This piece joins a robot's upper-arm tube to the side port of its shoulder joint. From the port's face as datum, the port has a Ø114 bore and, at eleven even places on a Ø128 circle, ten M6 threads and a Ø5 dowel. Its hexagon screws have Ø11.5 washers and pull 6.7 kN each. The tube (Ø108, bored Ø103 for 26 mm) begins at 18 mm, with a Ø4 cross pin at 30.5 mm in line with the dowel. Four wires pass through, held by a tie whose foot needs a Ø3 hole at 8 mm, opposite the dowel. A rubber cover grips Ø143 near the face, with a bead on Ø141.8 over the first 1.5 mm, and closes on Ø111 at 13.5 to 15 mm. Hard stops bring 540 Nm of bending and 480 Nm of twist; we need 2,000 a year.

A hard stop must neither open the joint nor turn it. Bending pulls the worst screw with 4 × 540 / (10 × 0.128) = 1.7 kN, against 6.7 kN of preload. Friction at 0.15 holds 10 × 6700 × 0.15 × 0.064 = 643 Nm of twist, so the dowel only sets the angle.

The flange is turned from thick 6061-T6 tube, because the Ø96.8 bore would be waste in solid bar, and is then drilled, reamed and anodised. A Ø113.85 pilot, 3 mm deep, centres it in the port.

The screws stand outside the tube on a 5 mm plate. Their washers clear the Ø111 collar by 2.75 mm, so plain Ø6.6 holes do and the screws come right out.

The spigot is Ø102.8, 25 mm long with a 3 mm wall. It leaves 0.1 mm for glue all round. A shallow step in the plate's rim takes the cover's bead and keeps it from creeping off.

The part in CadQuery (millimetres):

```python
"""Shoulder tube flange."""

import math
import cadquery as cq

PRESS = 0.02
SLIP = 0.04
BOND = 0.1
PILOT_PLAY = 0.15
LEAD_IN, BREAK = 0.5, 0.3
CLEARANCE = {2: 2.4, 2.5: 2.9, 3: 3.4, 4: 4.5, 5: 5.5, 6: 6.6}
DOWEL_LENGTH = {3: 8, 4: 10, 5: 10}
SCREW_COUNT, SCREW_CIRCLE, SCREW_D = 10, 128, 6
PILOT, DOWEL = 114, 5
FLANGE_PLATE = 5
PILOT_DEPTH = 3
BEAD, BEAD_WIDTH = 0.6, 1.5  # keeps a rubber ring on its flange
TIE_HOLE = 3
TUBE_D, TUBE_WALL = 108, 3
SPIGOT_LENGTH, SPIGOT_WALL, TUBE_SKIM = 25, 3, 1  # bonded lap, bored this much over the tube's own bore
CROSS_PIN = 4  # one through the middle of each lap, flush with the tube's back: they hold the two axes of a link parallel
RIM_R, COLLAR_R, COLLAR = 71.5, 55.5, 18
COLLAR_TIE_AT = 8


def polar(radius, degrees):
    return radius * math.cos(math.radians(degrees)), radius * math.sin(math.radians(degrees))


def places():
    """The angles of a bolted face's even places: the dowel has the first, on +x, so that a flange goes on one way only, and the screws the others."""
    return [k * 360 / (SCREW_COUNT + 1) for k in range(SCREW_COUNT + 1)]


def tube_flange_corners():
    """The half section (radius, z). The screws stand outside the tube. A rubber ring covers them."""
    pilot_r = (PILOT - PILOT_PLAY) / 2
    lap_r = (TUBE_D + TUBE_SKIM) / 2 - TUBE_WALL - BOND
    bore_r = lap_r - SPIGOT_WALL
    top = COLLAR + SPIGOT_LENGTH
    return [
        (bore_r, LEAD_IN - PILOT_DEPTH),
        (bore_r + LEAD_IN, -PILOT_DEPTH),
        (pilot_r - LEAD_IN, -PILOT_DEPTH),
        (pilot_r, LEAD_IN - PILOT_DEPTH),
        (pilot_r, 0),
        (RIM_R - BEAD, 0),
        (RIM_R - BEAD, BEAD_WIDTH),
        (RIM_R, BEAD_WIDTH),
        (RIM_R, FLANGE_PLATE - BREAK),
        (RIM_R - BREAK, FLANGE_PLATE),
        (COLLAR_R, FLANGE_PLATE),
        (COLLAR_R, COLLAR - BREAK),
        (COLLAR_R - BREAK, COLLAR),
        (lap_r, COLLAR),
        (lap_r, top - LEAD_IN),
        (lap_r - LEAD_IN, top),
        (bore_r + LEAD_IN, top),
        (bore_r, top - LEAD_IN),
    ]


def tube_flange():
    """Outside the tube the screws come right out, through round holes."""
    body = cq.Workplane("XZ").polyline(tube_flange_corners()).close().revolve(360, (0, 0, 0), (0, 1, 0))
    screws = (
        cq.Workplane("XY")
        .pushPoints([polar(SCREW_CIRCLE / 2, angle) for angle in places()[1:]])
        .circle(CLEARANCE[SCREW_D] / 2)
        .extrude(FLANGE_PLATE)
    )
    dowel = cq.Workplane("XY").moveTo(SCREW_CIRCLE / 2, 0).circle((DOWEL + SLIP) / 2).extrude(FLANGE_PLATE)
    # opposite the dowel: the hole of the tie that holds the wires; the black ring covers it
    tie = cq.Workplane("YZ", origin=(0, 0, COLLAR_TIE_AT)).circle(TIE_HOLE / 2).extrude(-RIM_R)
    # from the tube's skin inward, over the middle of the spigot
    cross_pin = (
        cq.Workplane("YZ", origin=(TUBE_D / 2, 0, COLLAR + SPIGOT_LENGTH / 2))
        .circle((CROSS_PIN - PRESS) / 2)
        .extrude(-DOWEL_LENGTH[CROSS_PIN])
    )
    return body.cut(screws).cut(dowel).cut(tie).cut(cross_pin)


result = tube_flange()
```
